A carriage slides up and down the front of a slotted cylinder at 300 mm/s. Inside the carriage the slot's flexible cover strip is lifted off; at each end of the carriage it has to lie home again, and dust must stay out. One part does this at each end, 40 a year.

Distances are from the cylinder's front face, outward:

- The strip is 20 mm wide and stands 0.5 mm proud when seated. The front's flat is 86 mm wide. Beyond it the cylinder's corners are bevelled, 7 × 7 mm, and the carriage's side rails begin 51 mm from the middle.
- The carriage's end face reaches from 3 to 32 mm. It has two M4 threads, 12 mm deep, 20 mm out and 50 mm apart.
- A load plate covers the carriage from 32 mm outward.
- At the lower end a steel block begins 52 mm to one side of the middle.
- With the top level set fully up, 13 mm remain between the carriage and the cylinder's cap.

The part rubs on a plastic strip all day, so I make it of acetal, which slides dry and doesn't scratch. It is a flat block milled from plate, 102 × 38.3 × 11 mm.

Its working edge lies 0.5 mm off the cylinder, exactly at the face of the seated strip. A strip that still stands high is pushed in, and one that is home is only touched. The edge on the carriage's side, where the strip comes out, has a 4 mm radius; a sharp one would catch it.

At 102 mm it reaches from rail to rail, narrows the 3 mm gap under the carriage to 0.5 mm and passes the steel block by 1 mm. Its ends follow the cylinder's bevels, 0.5 mm off. The outer edge ends 1 mm short of the load plate, so it never props the plate up. Two countersunk M4 screws, 20 mm long, leave the end face flat and reach 9 mm into the threads, and 11 mm of thickness leaves 2 mm free below the cap.

A plain block, 84 mm wide, wouldn't keep dust out: a 0.5 mm slit would stay open for 32 mm on each side of the strip, and past the block's ends the bevelled corners would leave holes 9 mm wide and up to 10 mm high. Hence the shaped ends, and a felt that stands 1 mm past the whole working edge and so presses 0.5 mm on the cylinder. It is cut to the edge's outline from 3 mm sheet. Glue hardly holds on acetal, so the felt is pressed into a slot 2.5 mm wide, sawn straight across and 9 mm deep behind the strip. The cylinder drags it against the slot's walls, not out of the slot.

One way in for dust stays open, which no end piece can close: the 1 mm slit between each rail and the cylinder's side, along the whole carriage. I ask the carriage's designer to glue a felt, 6 × 6 mm and as long as the carriage, into each corner between carriage and rail, where it presses 0.7 mm on the bevel.

CAD program (FreeCAD, mm):

```python
"""Wiper. The origin is on the cylinder's axis, level with the carriage's end face: the cylinder's front face is at y = -50, outward is -y, and +z points away from the carriage."""

import FreeCAD as App
import Part
from FreeCAD import Vector

ZN = Vector(0, 0, -1)
SIDES = (1, -1)
CLEARANCE = {3: 3.4, 4: 4.5, 5: 5.5, 6: 6.6, 8: 9, 10: 11}
barrel_w = 100
half = barrel_w / 2
strip_t = 2
strip_groove = 1.5
strip_y = strip_groove - half
strip_face = strip_y - strip_t
plate_back = -82
wiper_w, wiper_flat, wiper_t, wiper_r = 102, 86.4, 11, 4
wiper_end = [(wiper_flat / 2, plate_back + 1), (wiper_w / 2, plate_back + 1), (wiper_w / 2, strip_face + (wiper_w - wiper_flat) / 2), (wiper_flat / 2, strip_face)]  # follows the cylinder's bevel, 0.5 off
felt_z, felt_slot_w, felt_slot_depth = 6, 2.5, 9  # a felt 3 thick is pressed in and stands 1 past the edge


def countersunk(at, along, size, depth):
    d = CLEARANCE[size]
    sink_d = 2.24 * size  # ISO 10642
    return [Part.makeCylinder(d / 2, depth, at, along), lead_in(d, at, along, (sink_d - d) / 2)]


def block(x0, x1, y0, y1, z0, z1):
    return Part.makeBox(x1 - x0, y1 - y0, z1 - z0, Vector(x0, y0, z0))


def prism(corners, length):
    points = [Vector(x, y, 0) for x, y in corners]
    return Part.Face(Part.makePolygon(points + points[:1])).extrude(Vector(0, 0, length))


def lead_in(d, at, along, size=0.5):
    return Part.makeCone(d / 2 + size, d / 2 - 0.2, size + 0.2, at, along)


wiper_screws = [(s * 25, -70) for s in SIDES]

piece = block(-wiper_flat / 2, wiper_flat / 2, plate_back + 1, strip_face, 0, wiper_t)
front_edge = [e for e in piece.Edges if e.CenterOfMass.isEqual(Vector(0, strip_face, 0), 1e-4)]
piece = piece.makeFillet(wiper_r, front_edge)
piece = piece.fuse([prism([(s * x, y) for x, y in wiper_end], wiper_t) for s in SIDES]).removeSplitter()
piece = piece.cut(block(-wiper_w, wiper_w, strip_face - felt_slot_depth, 0, felt_z, felt_z + felt_slot_w))  # the felt's slot, one straight saw cut
for x, y in wiper_screws:
    for tool in countersunk(Vector(x, y, wiper_t), ZN, 4, wiper_t):
        piece = piece.cut(tool)

result = piece.removeSplitter()
Part.show(result)
```
